Needed: 400 pins a year for the folding arm hinges of a drone used in dust and dew. With z = 0 at the hinge block's underside, the pin's lower end sits fast in a steel cam with a 5.01 mm bore from z = 0 to 4.8, and its upper end in a reamed 5 mm bore in the upper jaw, z = 24 to 27. The arm's bronze bush, bored 5.02 mm, turns on it between z = 21.9 and 24.0, pressing sideways with 128 N in flight and about 1,120 N in a hard landing. A spring pushes the cam down with up to 133 N, and the pin must hold it up from the upper jaw. Below the block, a radius of 5.5 mm is free, and spring, cam and pin go in from below.

The pin is a bearing journal and a tie rod at once. I turn it from stainless 303, which cuts well and resists dew, then grind the shank to 4.98 mm and the seat to 5.04 mm. The seat presses into the cam over 4.4 mm.

A head 10 mm across and 1.2 mm thick carries the cam against the spring. The upper end is tapped M3, 7.5 mm deep, for a flanged screw that bears on the jaw. That end lies flush with the jaw's top at z = 27, so the screw tightens on the pin and doesn't squeeze the jaws together.

The bush loads the pin where the thread has hollowed it. Taking levers between the centres of the supports, flight gives 28 MPa (290 N mm / 10.5 mm³). A hard landing gives about 240 MPa, near the yield of soft 303, so the hinge needs checking after one.

The model, in OpenSCAD:

```openscad
// Hinge pin. Its end lies flush with the upper jaw, so that the screw tightens on the pin and doesn't close the jaws.

$fn = 96;
eps = 0.01;

JAW_T = 3;
JAW_GAP = 21;
CLEVIS_H = JAW_GAP + 2 * JAW_T;
// the head carries the cam, which is pressed on the seat: diameter, length
PIN_D = 5;
PIN_HEAD = [10, 1.2];
PIN_SEAT = [5.04, 4.4];
PIN_TAP = 7.5;
PIN_DRILL = 9;

// Upright cylinder between two heights.
module post(d, z0, z1) {
    translate([0, 0, min(z0, z1)])
        cylinder(d = d, h = abs(z1 - z0));
}

// Revolves an outline of [diameter, z] about Z.
module turned(profile) {
    rotate_extrude()
        polygon([for (p = profile) [p[0] / 2, p[1]]]);
}

PIN_FIT = PIN_D - 0.02;

head = PIN_HEAD[0];
thick = PIN_HEAD[1];
seat = PIN_SEAT[0];
length = PIN_SEAT[1];

module pin() {
    difference() {
        turned([
            [0, -thick], [head - 0.6, -thick], [head, 0.3 - thick], [head, 0],
            [seat, 0], [seat, length], [PIN_FIT, length + 0.3],
            [PIN_FIT, CLEVIS_H - 0.3], [PIN_FIT - 0.6, CLEVIS_H], [0, CLEVIS_H]
        ]);
        post(3, CLEVIS_H - PIN_TAP, CLEVIS_H + eps);  // M3
        post(2.5, CLEVIS_H - PIN_DRILL, CLEVIS_H + eps);
    }
}

pin();
```
